A robot vacuum's water tank is an ABS moulding open at the bottom, and this piece closes it for good, watertight. From the robot's axis (y rearward), the tank's walls end in level edges 1.1 mm wide, with outer faces at x = ±137, y = 61.2 and round a central notch 100.8 mm wide that reaches back to y = 126.6; at the rear there is a 1.1 mm ledge inside an apron of 164.9 mm radius. The tank slides rearward out of the robot on a flat shelf 2.7 mm below those edges, and on the shelf two sprung catches at x = ±78, 1.2 mm high, with front faces that slope from y = 125.7 to 127.4, should let go at a pull of 15 N. It holds about a quarter of a litre; 200,000 a year.

A joint that never opens and must hold water is best welded, so the floor is ABS like the tank. It is a 1.4 mm plate, a little thicker than the edges it is welded to. Its outline is a U flush with the tank's outside; at the rear it stays 0.1 mm inside the apron and lies on the ledge.

Under the plate 1.3 mm remains to the shelf. Four runners, 1.4 mm wide, fill that height: the tank slides on narrow lines, not on its whole floor, and the plate is carried between its edges.

Two wedges, 8 mm wide, sit just ahead of the shelf's catches. Their rear faces slope by 1.7 mm over 1.2 mm of height, so a firm pull presses the catches down instead of locking against them. The front faces slope as well. The upper side is flat, and takes the gate.

The model, in FreeCAD:

```python
"""Tank floor."""

import math
import FreeCAD as App
import Part
from FreeCAD import Vector

WALL = 2
SKIN_R, SKIN_Z, RIM_Z, LEAN = 169, 20, 82, 3
REAR_SETBACK = 1
TANK_HALF = 137
SHELF_Z = 48
SHELF_TOP = SHELF_Z + WALL
TANK_FRONT, TANK_NOTCH_HALF, TANK_NOTCH_Y, TANK_Z, TANK_WALL = 61.2, 50.4, 126.6, SHELF_TOP + 1.3, 1.4
DETENT_X = 78
DETENT_Y = 128
DETENT_RUN = 1.7
SIDES = (1, -1)


def skin(z, inset=0):
    """Radius of the leaning side wall at a height."""
    return SKIN_R - inset - (z - SKIN_Z) * math.tan(math.radians(LEAN))


def prism(points, way):
    """The closed outline through the points, drawn straight along a vector."""
    return Part.Face(Part.makePolygon(points + points[:1])).extrude(way)


def drum(inset, z0=SKIN_Z - 5, z1=RIM_Z + 5):
    """All that lies within the leaning side wall, less an inset."""
    return Part.makeCone(skin(z0, inset), skin(z1, inset), z1 - z0, Vector(0, 0, z0))


def tank_plan(inset, z0, z1):
    """The plan of the tank, less an inset, from z0 up to z1."""
    x, y, notch = TANK_HALF + 0.3 - inset, TANK_FRONT - 0.3 + inset, TANK_NOTCH_HALF - 0.3 + inset
    corners = [(notch, TANK_NOTCH_Y - 0.3 + inset), (notch, y), (x, y), (x, 190)]
    outline = corners + [(-a, b) for a, b in corners[::-1]]
    plan = prism([Vector(a, b, z0) for a, b in outline], Vector(0, 0, z1 - z0))
    for (a, b), radius in zip(corners, (2.5 + inset, 4 - inset, 4 - inset)):
        uprights = [
            e for e in plan.Edges
            if abs(abs(e.CenterOfMass.x) - a) < 0.001 and abs(e.CenterOfMass.y - b) < 0.001
        ]
        plan = plan.makeFillet(radius, uprights)
    return plan


rebate = TANK_Z + TANK_WALL
floor = tank_plan(0.35, TANK_Z, rebate).common(drum(REAR_SETBACK + TANK_WALL + 0.1))
ribs = []
for side in SIDES:
    for x, y1 in ((60, 145), (112, 110)):  # runners
        y0 = TANK_FRONT + 4
        ribs.append(Part.makeBox(1.4, y1 - y0, TANK_Z - SHELF_TOP, Vector(side * x - 0.7, y0, SHELF_TOP)))
    section = [
        (DETENT_Y - 6, TANK_Z),
        (DETENT_Y - 0.7, TANK_Z),
        (DETENT_Y - 0.7 - DETENT_RUN, SHELF_TOP + 0.1),
        (DETENT_Y - 3.4, SHELF_TOP + 0.1),
    ]
    ribs.append(prism([Vector(side * DETENT_X - 4, y, z) for y, z in section], Vector(8, 0, 0)))

result = floor.multiFuse(ribs).removeSplitter()
Part.show(result)
```
